A 6 t welding positioner stands on two welded I-beams. This part is the upright plate of one beam; 40 are needed a year.

Lengths run from the beam's front end, heights from the top of its bottom flange.

- Bottom flange: 135 × 10 mm, 0 to 1,890 mm.
- Top flange: same section, underside at 250 mm, from 250 to 1,890 mm only.
- Ahead of the top flange, leave as much room as possible above the beam for the work and the welder.
- Feet support the beam at 395 and 1,690 mm.
- Gusseted posts load it at 1,415 mm (163 kN down) and 1,815 mm (114 kN up).
- It is welded to both flanges and to cross members, and used indoors among spatter.

The two posts pull against each other, so the worst shear lies between them: about 118 kN. Over a web 250 mm high and 8 mm thick that is 118,000/(250 × 8) = 59 MPa, which S355 carries easily. The flanges take most of the bending.

The plate is a plain laser-cut profile, 1,890 mm long, with straight edges for the flange welds. No folding or machining is needed.

Ahead of the top flange the web slopes down at about 45°, to 8 mm at the tip. Nothing is lost there, because the front foot stands at 395 mm and the nose beyond it carries no load. The low nose leaves the room that the brief asks for.

A 105 mm hole sits at mid-height at the root of the nose, its centre 145 mm ahead of the foot's.

The part in build123d (millimetres):

```python
"""Beam web, drawn lying flat: x runs along the beam, with x = 0 at 680 behind its front end, and y is the height above the bottom flange."""

from build123d import *

BEAM_H = 270
FLANGE_T = 10
WEB_T = 8
BEAM_FRONT, BEAM_REAR = -680, 1210
WEB_H = BEAM_H - 2 * FLANGE_T
NOSE_Y = BEAM_FRONT + WEB_H
NOSE_HOLE = 105
CUT = Mode.SUBTRACT

with BuildPart() as web:
    with BuildSketch():
        Polygon((BEAM_FRONT, 0), (BEAM_REAR, 0), (BEAM_REAR, WEB_H), (NOSE_Y, WEB_H), (BEAM_FRONT, WEB_T), align=None)
        with Locations((NOSE_Y, WEB_H / 2)):
            Circle(NOSE_HOLE / 2, mode=CUT)
    extrude(amount=WEB_T)

result = web.part
```
